The front half of a robot's body shell, which gets knocked by boots and trolleys and must slide off forwards with the deck in place.

- Datum: the ground and the robot's middle.
- It wraps a floor pan 493 mm wide and 693 mm long. M3 threads 48 mm up: in front at 0, ±65 and ±130 mm; at each side 60 and 240 mm ahead of the middle.
- The deck's underside is at 199 mm. A matching rear half starts at the middle.
- A laser scanner needs a free view above 162 mm, from 260 mm ahead of the middle forwards.
- A fan and a speaker sit 105 mm to each side, 133 mm up, behind round openings 36 mm across. Foam frames, 42 mm square inside, seal the 3.5 mm between these openings and the skirt. Each needs 150 mm² of opening that stops a 2.5 mm wire.
- Headlight, 87 mm up: two M3 screws 54 mm apart, and a lead.
- Curved marker lamps for a corner of 50 mm radius, at both front corners, 122 mm up. Each has a round-ended lens that stands out through the skirt, 15.2 mm high and 61.9 mm long, measured straight across the corner.
- 100 a year.

One U-shaped sheet covers the front and both sides without a joint where the knocks land. It is 1.5 mm DC01 steel, which rolls easily to the 50 mm corner radius that the marker lamps ask for, and it is powder coated.

The bottom edge is 40 mm above the ground. At the sides the top is at 198.5 mm, 0.5 mm under the deck, so the skirt slides forward. Ahead of the 260 mm line everything above 162 mm is cut away for the scanner. Each side ends 0.8 mm short of the middle, which leaves a seam to the rear half.

Each grille has 79 holes of 1.8 mm: 79 x 2.54 = 201 mm² of opening, and no 2.5 mm wire gets in. The outer 24 holes lie beyond the 36 mm openings, but lead into the space inside the foam frames. The headlight has two holes for pressed-in nuts, so its screws go in from outside, and a 14 mm hole for the lead.

All openings are laser-cut in the flat sheet, the round-ended lamp windows included, before the two corners are rolled. Rolling can shift the side screw holes by 0.5 mm forward or back, and a round 3.4 mm hole would give an M3 screw only 0.2 mm each way. So these four holes are level slots, 3.4 mm high and 4.6 mm long, which give 0.8 mm. The same shift moves the end of a side. With a seam of only 0.3 mm it could go 0.5 - 0.3 = 0.2 mm past the middle, against the rear half; the 0.8 mm leave at least 0.3 mm.

The part in CadQuery (millimetres):

```python
"""Front skirt."""

import math
import cadquery as cq


def ring(d, count, start=45):
    """Points evenly spaced on a circle."""
    turns = [math.radians(start + 360 * k / count) for k in range(count)]
    return [(d / 2 * math.cos(a), d / 2 * math.sin(a)) for a in turns]


CLEAR = {2: 2.4, 3: 3.4, 4: 4.5, 5: 5.5, 6: 6.6, 8: 9}
CLINCH = {3: (6.3, 1.5, 4.2), 4: (7.9, 2, 5.4), 5: (8.7, 2, 6.4)}  # self-clinching nuts: body, height, hole
SIDES = (-1, 1)
DECK_W = 500
DECK_L = 700
DECK_T = 6
DECK_Z = 205
SKIRT_W, SKIRT_L, SKIRT_R, SKIRT_T, SKIRT_Z, SKIRT_SEAM = 496, 696, 50, 1.5, 40, 0.8  # a seam in the middle of each side
SKIRT_TOP = DECK_Z - DECK_T - 0.5
LEDGE_Z, SLOT_Y = 162, -260
SKIRT_SCREW_Z, SKIRT_SCREW_PITCH = 48, 65
SKIRT_END_X = [k * SKIRT_SCREW_PITCH for k in range(-2, 3)]
SKIRT_SIDE_Y = (60, 240)
SKIRT_SIDE_SLOT = 4.6  # length of the side screws' slots: rolling the corners can shift them by 0.5
GRILLE_X, GRILLE_Z, GRILLE_HOLE = 105, 133, 1.8
GRILLE = [(0, 0)] + [p for d, count in ((8, 6), (16, 12), (24, 16), (32, 20), (40, 24)) for p in ring(d, count, 0)]
HEADLIGHT_Z = 87
HEADLIGHT_SCREW_X = 27
STRIP_Z = 122
STRIP_H = 16
STRIP_FROM = 14
STRIP_TO = 76


def front_holes(points, d):
    """Cutters for holes through the front wall, at the points (x, z)."""
    return cq.Workplane("XZ", origin=(0, -SKIRT_L / 2, 0)).pushPoints(points).circle(d / 2).extrude(-SKIRT_T)


def strip_body(height, inner, outer):
    """A round-ended band on a corner of the skirt."""
    middle, axis = (inner + outer) / 2, ((0, 0, 0), (0, 0, 1))
    band = (
        cq.Workplane("XZ")
        .moveTo(middle, 0)
        .rect(outer - inner, height)
        .revolve(STRIP_TO - STRIP_FROM, (0, 0, 0), (0, 1, 0))
        .rotate(*axis, STRIP_FROM)
    )
    end = cq.Workplane("YZ", origin=(middle, 0, 0)).circle(height / 2 - 0.01).extrude(outer - inner, both=True)
    for angle in (STRIP_FROM, STRIP_TO):
        band = band.union(end.rotate(*axis, angle))
    return band


def skirt_half():
    """A U with rolled corners; z = 0 is the floor."""
    floor = cq.Workplane("XY", origin=(0, 0, SKIRT_Z))
    height, upward = SKIRT_TOP - SKIRT_Z, (True, True, False)
    inside = (
        floor.box(SKIRT_W - 2 * SKIRT_T, SKIRT_L - 2 * SKIRT_T, height, centered=upward)
        .edges("|Z")
        .fillet(SKIRT_R - SKIRT_T)
    )
    rear = cq.Workplane("XY", origin=(0, -SKIRT_SEAM, SKIRT_Z)).box(DECK_W, DECK_L, DECK_Z, centered=(True, False, False))
    half = (
        cq.Workplane("XY", origin=(0, 0, SKIRT_Z))
        .box(SKIRT_W, SKIRT_L, height, centered=upward)
        .edges("|Z")
        .fillet(SKIRT_R)
        .cut(inside)
        .cut(rear)
    )
    half = half.cut(front_holes([(x, SKIRT_SCREW_Z) for x in SKIRT_END_X], CLEAR[3]))
    slots = (  # level slots at the sides
        cq.Workplane("YZ")
        .pushPoints([(-y, SKIRT_SCREW_Z) for y in SKIRT_SIDE_Y])
        .slot2D(SKIRT_SIDE_SLOT, CLEAR[3])
        .extrude(SKIRT_W, both=True)
    )
    half = half.cut(slots)
    window = strip_body(STRIP_H, SKIRT_R - SKIRT_T - 1, SKIRT_R + 1)
    for s, turn in ((-1, 180), (1, -90)):
        corner = (s * (SKIRT_W / 2 - SKIRT_R), SKIRT_R - SKIRT_L / 2, STRIP_Z)
        half = half.cut(window.rotate((0, 0, 0), (0, 0, 1), turn).translate(corner))
    return half


# the lidar's slot
lidar_slot = cq.Workplane("XY", origin=(0, SLOT_Y - DECK_L / 2, LEDGE_Z)).box(
    DECK_W, DECK_L / 2, DECK_Z, centered=(True, False, False)
)

skirt = (
    skirt_half()
    .cut(lidar_slot)
    .cut(front_holes([(s * GRILLE_X + x, GRILLE_Z + z) for s in SIDES for x, z in GRILLE], GRILLE_HOLE))
    .cut(front_holes([(s * HEADLIGHT_SCREW_X, HEADLIGHT_Z) for s in SIDES], CLINCH[3][2]))
    .cut(front_holes([(0, HEADLIGHT_Z)], 14))  # for the headlight's lead
)

result = skirt
```
